- Rear end shield and wiring room of a 400 V motor. IP54; ink mist, wash-up fluid. 300 a year.
- Datum: tube's rear end, z rearward; angles counter-clockwise from the top, seen from the rear.
- Tube: bore 70 H8, outside 75.
- Bearing 10 x 26 x 8 starts at z = -10 and floats on a wave washer, 1 thick as fitted.
- Winding, 40 to 55 across, ends at z = -7.
- Four M4 screws on a 61 circle at 60°, 150°, 240° and 330°, heads seated at z = 10.
- Inside: terminal block 28 wide and 12 high, fixed by two M3 38 apart; an M4 earth screw; an 8 mm grommet for the stator's leads.
- Cable leaves upward by an M16 x 1.5 gland: thread 8, hexagon 19.
- A removable cover closes the rear.
- Room: radius 41, 30 behind the tube.

One turned piece of 303 does both jobs: the bearing's seat in front, the wiring room behind, and a wall between them. The 69.96 spigot and the 26 mm seat are cut in one chucking, so the rotor runs true. The seat sits in a 33 mm boss that reaches 3 mm inside the winding and saves that length. It is 9 deep: bearing plus wave washer. An O-ring groove seals the spigot.

The room is 51 across and 19.5 deep, for the terminal block and bent wires. Its rim has space for counterbored M4 screws, with 1.25 mm left beside the room, and for four M3 cover threads turned 30° from them.

The gland's hexagon can't seal on a round surface. A flat at 36 from the axis, 21 wide, runs over the full 22 mm length; the hexagon turns on it without meeting the tube. Its wall is 10.5 thick, more than the gland's thread.

The part in build123d (millimetres):

```python
"""End cap. Rear end shield and terminal room."""

from math import cos, radians, sin
from build123d import *

PITCH = {2.5: 0.45, 3: 0.5, 4: 0.7, 5: 0.8, 6: 1, 8: 1.25, 10: 1.5, 12: 1.5, 16: 1.5, 17: 1, 24: 2}
TAP_DRILL = {2.5: 2.05, 3: 2.5, 4: 3.3, 5: 4.2, 6: 5, 8: 6.8, 10: 8.5, 12: 10.5, 16: 14.5, 24: 22}
CLEARANCE = {2.5: 2.9, 3: 3.4, 4: 4.5, 6: 6.6, 10: 11}
COUNTERBORE = {2.5: 5, 3: 6, 4: 7.5, 10: 17}
LEAD_IN = 0.5
MOUTH = 0.2
PLAY = 0.04
GROOVE_W = 2
GROOVE_DEPTH = 1.2
BLOCK_L, MIDDLE_L, PLATE_T = 48, 56, 13
X_PLATE = BLOCK_L + MIDDLE_L
MOTOR_D = 75
TUBE_L = 71
CAP_L = 22
X_TUBE = X_PLATE + PLATE_T
X_CAP = X_TUBE + TUBE_L
COVER_CIRCLE = 62
COVER_ANGLE = 30
COVER_DEPTH = 6.5
STATOR_D = 70
CAP_SPIGOT_L = 4
MOTOR_BEARING = SHAFT_D, MOTOR_SEAT_D, MOTOR_BEARING_W = 10, 26, 8  # 6000
X_REAR_BEARING = 178
WAVE_T, CAP_BOSS_D, CAP_WALL, TERMINAL_ROOM_D = 1, 33, 2.5, 51
STUD_CIRCLE = 61
STUD_ANGLE = 60
STUD_SEAT = 12
GLAND_PAD_R, MOTOR_GLAND = 36, 16
LEAD_HOLE, LEAD_HOLE_R = 8, 21
TERMINAL_UP = 5
TERMINAL_SPAN = 38
EARTH_AT = (-11.5, 17)
BASE = (Align.CENTER, Align.CENTER, Align.MIN)
HANGING = (Align.CENTER, Align.CENTER, Align.MAX)


def around(circle, count, start=0):
    """Points evenly spaced on a pitch circle."""
    return [(circle / 2 * cos(radians(start + k * 360 / count)), circle / 2 * sin(radians(start + k * 360 / count))) for k in range(count)]


def section(outside, bore=()):
    """Half section of a turned piece. Corners are (diameter, z), with a chamfer as a third size, or a radius if that is negative."""
    corners = [*outside, *reversed(bore or [(0, outside[0][1]), (0, outside[-1][1])])]
    with BuildSketch(Plane.XZ) as half:
        with BuildLine():
            Polyline([(d / 2, z) for d, z, *_ in corners], close=True)
        make_face()
        for d, z, size in (c for c in corners if len(c) == 3):
            corner = half.vertices().sort_by_distance((d / 2, z, 0))[0]
            chamfer(corner, size) if size > 0 else fillet(corner, -size)
    return half.sketch


def hole_tool(*steps, flat=False):
    """What a drill takes out below z = 0: corners (diameter, depth), ending in the drill's point or flat."""
    d, depth = steps[-1]
    with BuildPart() as tool:
        revolve(section([(a, -b) for a, b in steps], [(0, 0), (0, -depth if flat else -depth - 0.3 * d)]), Axis.Z)
    return tool.part


def drill_depth(d, depth):
    return depth + 2.5 * PITCH[d]


def tapped(d, depth):
    return hole_tool((d + 2 * MOUTH, 0), (d, MOUTH), (d, depth), (TAP_DRILL[d], depth), (TAP_DRILL[d], drill_depth(d, depth)))


def counterbored(d, seat, depth):
    return hole_tool((COUNTERBORE[d] + 2 * MOUTH, 0), (COUNTERBORE[d], MOUTH), (COUNTERBORE[d], seat), (CLEARANCE[d], seat), (CLEARANCE[d], depth))


def radial(angle, r, z):
    """Where a hole tool enters a piece from its side."""
    return Plane(origin=(r * cos(radians(angle)), r * sin(radians(angle)), z), x_dir=(0, 0, 1), z_dir=(cos(radians(angle)), sin(radians(angle)), 0)).location


def o_groove(seat_d, z):
    """The room for an O-ring in a spigot, from z on."""
    return section([(seat_d + 1, z), (seat_d + 1, z + GROOVE_W)], [(seat_d - 2 * GROOVE_DEPTH, z), (seat_d - 2 * GROOVE_DEPTH, z + GROOVE_W)])


STUD_HOLES = around(STUD_CIRCLE, 4, STUD_ANGLE)
CAP_FRONT = X_REAR_BEARING - X_CAP
CAP_GROOVE = -1 - GROOVE_W
CAP_SEAT_FLOOR = CAP_FRONT + MOTOR_BEARING_W + WAVE_T
CAP_OUTSIDE = [(CAP_BOSS_D, CAP_FRONT, LEAD_IN), (CAP_BOSS_D, -CAP_SPIGOT_L, -0.8), (STATOR_D - PLAY, -CAP_SPIGOT_L, LEAD_IN), (STATOR_D - PLAY, 0), (MOTOR_D, 0, MOUTH), (MOTOR_D, CAP_L, MOUTH)]
CAP_INSIDE = [(MOTOR_SEAT_D, CAP_FRONT, LEAD_IN), (MOTOR_SEAT_D, CAP_SEAT_FLOOR), (0, CAP_SEAT_FLOOR), (0, CAP_WALL), (TERMINAL_ROOM_D, CAP_WALL), (TERMINAL_ROOM_D, CAP_L, LEAD_IN)]
COVER_HOLES = around(COVER_CIRCLE, 4, COVER_ANGLE)
TERMINAL_HOLES = [(TERMINAL_UP, way * TERMINAL_SPAN / 2) for way in (1, -1)]

with BuildPart() as cap:
    revolve(section(CAP_OUTSIDE, CAP_INSIDE), Axis.Z)
    revolve(o_groove(STATOR_D, CAP_GROOVE), Axis.Z, mode=Mode.SUBTRACT)
    with Locations([(x, y, CAP_L) for x, y in STUD_HOLES]):
        add(counterbored(4, STUD_SEAT, CAP_L + CAP_SPIGOT_L), mode=Mode.SUBTRACT)
    with Locations([(x, y, CAP_L) for x, y in COVER_HOLES]):
        add(tapped(3, COVER_DEPTH), mode=Mode.SUBTRACT)
    for d, places in ((3, TERMINAL_HOLES), (4, [EARTH_AT]), (LEAD_HOLE, [(-LEAD_HOLE_R, 0)])):
        with Locations([(x, y, CAP_WALL) for x, y in places]):
            Cylinder(d / 2, CAP_WALL + CAP_SPIGOT_L, align=HANGING, mode=Mode.SUBTRACT)
    # M16 x 1.5 for the cable gland; a flat over the cap's whole length lets its hexagon, 19 across flats, turn down onto its seal
    with Locations(radial(0, GLAND_PAD_R, CAP_L / 2)):
        Box(CAP_L, MOTOR_D, MOTOR_D / 2 - GLAND_PAD_R, align=BASE, mode=Mode.SUBTRACT)
        Cylinder(MOTOR_GLAND / 2, GLAND_PAD_R, align=HANGING, mode=Mode.SUBTRACT)

result = cap.part
```
